We need the piece that bolts a servo motor to its machine and carries the front bearing. Measure from the mounting face, positive into the motor; angles run clockwise from the top, seen from the shaft end.

- Machine: 140 mm square pad, socket for a 130 j6 spigot 3.5 mm high, four M10 on 165 mm from 45°.
- Housing: end face at 12 mm, bore 122 JS7, four M5 threads on 143 mm from 30°, a 4 mm dowel at radius 68.5 mm and 248°.
- Bearing: 80 mm outside, from 16 to 37 mm. A wave spring on a seat at 14 mm pushes it rearward; the ring must slide but not creep.
- Lip seal: 42 × 7 mm, from 5.5 mm, on a 30 mm shaft.
- The stator's parts begin at 44 mm.

The bearing brings 2,110 N radially; 70 N m passes from housing to machine. Casing IP65, about 100 °C. Yearly need: 2,500.

Bearing load and torque meet in this piece, and its seats must run true to the spigot. Between hub and register ring the metal is 19.5 mm thick. Pressure die casting would tend to leave gas pores there, so I use A356, gravity die cast, with 1.5 mm of stock for turning.

A front recess 11.5 mm deep leaves a 6 mm floor ahead of the spring seat; without it the floor would be 17.5 mm. The central boss keeps its depth for the seal, and its 32 mm bore clears the shaft by 1 mm.

The bearing hub has about 6 mm of wall. Six ribs, about 4 mm thick at their crests, tie it to the register ring. One O-ring groove in the bearing seat resists creep, another on the register seals the housing.

M5 heads sink into counterbores 5.4 mm deep, clear of the machine's face, with 6.6 mm of plate beneath. Cut outer edges are broken by 0.3 mm.

The part in CadQuery (millimetres):

```python
"""Front flange. Z = 0 is the mounting face, and Z points into the motor; X points to the top, and angles run from X toward Y."""

from math import cos, radians, sin, tan
import cadquery as cq

REGISTER_PLAY = 0.05
BORE_OVER = 0.01
LEAD_IN = 0.5
EDGE_BREAK = 0.3  # on cut edges that a hand meets
CLEAR = {3: 3.4, 4: 4.5, 5: 5.5}
DRILL_POINT = 140
GROOVE_W = 2.7
GROOVE_DEPTH = 1.6
DRAFT = 2
FLANGE, FLANGE_T, FLANGE_CORNER = 140, 12, 5
SPIGOT_D, SPIGOT_H = 130, 3.5  # IEC 60072 FF165: spigot 130 j6
MOUNT_PCD, MOUNT_D = 165, 11  # circle of IEC 60072 FF165; 11 clears M10
RECESS_D, RECESS_AT, RECESS_SLOPE, RECESS_R = 91, 8, 8, 4
BOSS_D, BOSS_AT, BOSS_BORE = 48, 3, 32
TIE_PCD, TIE_ANGLE, TIE_SINK_D, TIE_SINK = 143, 30, 10, 5.4  # the four M5 into the housing
FRONT_REGISTER, REGISTER_L, GROOVE_FROM = 122, 9, 3
WEB_AT, HUB_D, HUB_END_AT, RING_BORE = 16, 92, 37.5, 110
RIBS, RIB_T, RIB_HUB_AT, RIB_RING_AT = 6, 4, 28, 20.5
FLANGE_STOCK = 1.5
DOWEL_D, DOWEL_L, DOWEL_R, DOWEL_ANGLE = 4, 10, 68.5, 248  # ISO 2338
FRONT_BEARING, FRONT_BEARING_AT = (35, 80, 21), 16  # 6307: 22,000 h at 2110 N and 3000 rpm
FRONT_SEAT_D = FRONT_BEARING[1] + BORE_OVER
CREEP_RING_AT = FRONT_BEARING_AT + 6  # an O-ring keeps the sliding outer ring from turning in its seat
CREEP_GROOVE_D = FRONT_BEARING[1] + 2 * GROOVE_DEPTH + 0.2
SEAL, SEAL_AT = (30, 42, 7), 5.5  # DIN 3760, open toward the machine
WAVE_AT = 14


def lean(height, angle=DRAFT):
    """How far a drafted wall moves over its height."""
    return height * tan(radians(angle))


def polar(r, angle):
    return r * cos(radians(angle)), r * sin(radians(angle))


def circle_of(pcd, count, start=0):
    return [polar(pcd / 2, start + 360 * k / count) for k in range(count)]


def figure(points):
    """A closed figure; a third number rounds that corner."""
    corners = [p[:2] for p in points]
    sketch = cq.Sketch().polygon([*corners, corners[0]])
    for p in points:
        if len(p) > 2:
            corner = cq.selectors.NearestToPointSelector((p[0], p[1], 0))
            sketch = sketch.vertices(corner).fillet(p[2]).reset()
    return sketch


def half_section(points):
    """Radius and z, to be revolved about Z."""
    return cq.Workplane("XZ").placeSketch(figure(points))


def turned(points):
    """A half section, revolved about Z."""
    return half_section(points).revolve(360, (0, 0, 0), (0, 1, 0))


def drilled(d, depth):
    """A blind hole down from z = 0, with the drill's point."""
    return turned([(0, 0), (d / 2, 0), (d / 2, -depth), (0, -depth - lean(d / 2, 90 - DRILL_POINT / 2))])


def register(bore, root, way):
    """Outline of a spigot with its O-ring groove, from its shoulder at root."""
    r, floor = (bore - REGISTER_PLAY) / 2, bore / 2 - GROOVE_DEPTH
    a, b = root + way * GROOVE_FROM, root + way * (GROOVE_FROM + GROOVE_W)
    return [(r, root), (r, a), (floor, a), (floor, b), (r, b)]


MOUNT_HOLES, TIES = circle_of(MOUNT_PCD, 4, 45), circle_of(TIE_PCD, 4, TIE_ANGLE)
DOWEL = polar(DOWEL_R, DOWEL_ANGLE)
DOWEL_DEPTH = DOWEL_L / 2 + 0.5


def flange_outline(grow=0):
    a, b = FLANGE / 2 + grow, FLANGE / 2 - FLANGE_CORNER + lean(grow, 22.5)
    return [(a, b), (b, a), (-b, a), (-a, b), (-a, -b), (-b, -a), (b, -a), (a, -b)]


FLANGE_BORE = [  # from the hub's end to the boss
    (FRONT_SEAT_D / 2 + LEAD_IN, HUB_END_AT), (FRONT_SEAT_D / 2, HUB_END_AT - LEAD_IN),
    (FRONT_SEAT_D / 2, WAVE_AT), (SEAL[1] / 2 + LEAD_IN, WAVE_AT), (SEAL[1] / 2, WAVE_AT - LEAD_IN),
    (SEAL[1] / 2, SEAL_AT), (BOSS_BORE / 2, SEAL_AT), (BOSS_BORE / 2, BOSS_AT - 1)]
FLANGE_MOUTHS = [(RECESS_D / 2, -SPIGOT_H), (BOSS_BORE / 2, BOSS_AT)]  # radius and z of the recess's rim and of the boss's bore


def flange_casting():
    """Gravity die casting, parted at the back of the plate."""
    s = FLANGE_STOCK
    face, back, hub, ring = -SPIGOT_H - s, FLANGE_T + s, HUB_END_AT + s, FLANGE_T + REGISTER_L + s
    bore, seal, seat = BOSS_BORE / 2 - s, SEAL[1] / 2 - s, FRONT_BEARING[1] / 2 - s
    casting = (
        cq.Workplane("XY", origin=(0, 0, back))
        .polyline(flange_outline(s + lean(back + s))).close()
        .extrude(-(back + s), taper=DRAFT)
        .cut(cq.Workplane("XY").cylinder(3 * back, RING_BORE / 2 + 3))
    )
    casting = casting.union(turned([
        (SPIGOT_D / 2 + s + 2.5, -s), (SPIGOT_D / 2 + s + 0.3, -s, 1.5), (SPIGOT_D / 2 + s, face), (RECESS_D / 2 + lean(s, RECESS_SLOPE), face),
        (RECESS_D / 2 - lean(RECESS_AT + SPIGOT_H, RECESS_SLOPE), RECESS_AT, RECESS_R),
        (BOSS_D / 2 + lean(RECESS_AT - BOSS_AT, RECESS_SLOPE), RECESS_AT, 1.5), (BOSS_D / 2, BOSS_AT, 0.5),
        (bore - 0.3, BOSS_AT), (bore, SEAL_AT + s), (seal - 0.4, SEAL_AT + s, 1.5), (seal, WAVE_AT + s),
        (seat - 0.7, WAVE_AT + s, 1.5), (seat, hub), (HUB_D / 2, hub), (HUB_D / 2 + 1, WEB_AT, 3),
        (RING_BORE / 2 - 0.5, WEB_AT, 3), (RING_BORE / 2, ring),
        (FRONT_REGISTER / 2 + s, ring), (FRONT_REGISTER / 2 + s + 0.4, back, 1.5), (SPIGOT_D / 2 + s + 2.5, back)]))
    foot = RIB_T / 2 + lean(RIB_HUB_AT - FLANGE_T)
    rib = (
        cq.Workplane("YZ")
        .polyline([(foot, FLANGE_T), (RIB_T / 2, RIB_HUB_AT), (-RIB_T / 2, RIB_HUB_AT), (-foot, FLANGE_T)]).close()
        .extrude(RING_BORE)
        .intersect(half_section([
            (HUB_D / 2 - 1, FLANGE_T), (RING_BORE / 2 + 1, FLANGE_T), (RING_BORE / 2 + 1, RIB_RING_AT),
            (RING_BORE / 2 - 2, RIB_RING_AT), (HUB_D / 2 - 1, RIB_HUB_AT)]).extrude(RIB_T, both=True))
    )
    for k in range(RIBS):
        casting = casting.union(rib.rotate((0, 0, 0), (0, 0, 1), 360 * k / RIBS))
    return casting.edges("%LINE").filter(lambda e: abs(e.Center().z - WEB_AT) < 0.01).fillet(1.5)


ring, r = FLANGE_T + REGISTER_L, (FRONT_REGISTER - REGISTER_PLAY) / 2
flange = flange_casting()
flange = flange.cut(turned([  # the rear side, turned
    (FLANGE, FLANGE_T), *register(FRONT_REGISTER, FLANGE_T, 1), (r, ring - 1.5), (r - 0.6, ring),
    (RING_BORE / 2 - 2, ring), (RING_BORE / 2 - 2, HUB_END_AT), *FLANGE_BORE, (0, BOSS_AT - 1),
    (0, 2 * HUB_END_AT), (FLANGE, 2 * HUB_END_AT)]))
flange = flange.cut(turned([  # face and spigot, turned
    (FLANGE, 0), (SPIGOT_D / 2, 0), (SPIGOT_D / 2, LEAD_IN - SPIGOT_H), (SPIGOT_D / 2 - LEAD_IN, -SPIGOT_H),
    (0, -SPIGOT_H), (0, -FLANGE_T), (FLANGE, -FLANGE_T)]))
flange = flange.cut(cq.Workplane("XY", origin=(0, 0, CREEP_RING_AT)).cylinder(GROOVE_W, CREEP_GROOVE_D / 2))
for mouth, z in FLANGE_MOUTHS:  # chamfers, turned
    flange = flange.cut(turned([(mouth + LEAD_IN, z), (mouth - LEAD_IN, z + 2 * LEAD_IN), (mouth - LEAD_IN, z)]))
flange = flange.intersect(cq.Workplane("XY").polyline(flange_outline()).close().extrude(FLANGE, both=True))
flange = (
    flange.edges("%LINE and #Z")
    .filter(lambda e: min(abs(e.Center().z), abs(e.Center().z - FLANGE_T)) < 0.01)
    .chamfer(EDGE_BREAK)
)

# "YX" looks out of the mounting face, with its x along Y and its y along X
front, rear = cq.Workplane("YX"), cq.Workplane("XY", origin=(0, 0, FLANGE_T))
flange = (
    flange
    .copyWorkplane(rear).pushPoints(MOUNT_HOLES)
    .cskHole(MOUNT_D, MOUNT_D + 2 * EDGE_BREAK, 90, FLANGE_T)
    .copyWorkplane(front).pushPoints([(y, x) for x, y in MOUNT_HOLES])
    .cskHole(MOUNT_D, MOUNT_D + 2 * EDGE_BREAK, 90, FLANGE_T)
    .copyWorkplane(front).pushPoints([(y, x) for x, y in TIES])
    .cboreHole(CLEAR[5], TIE_SINK_D, TIE_SINK)
    .copyWorkplane(front).pushPoints([(y, x) for x, y in TIES])
    .cskHole(CLEAR[5], TIE_SINK_D + 2 * EDGE_BREAK, 90, TIE_SINK)
    .cut(drilled(DOWEL_D + 0.1, DOWEL_DEPTH).translate((*DOWEL, FLANGE_T)))
)

result = flange
```
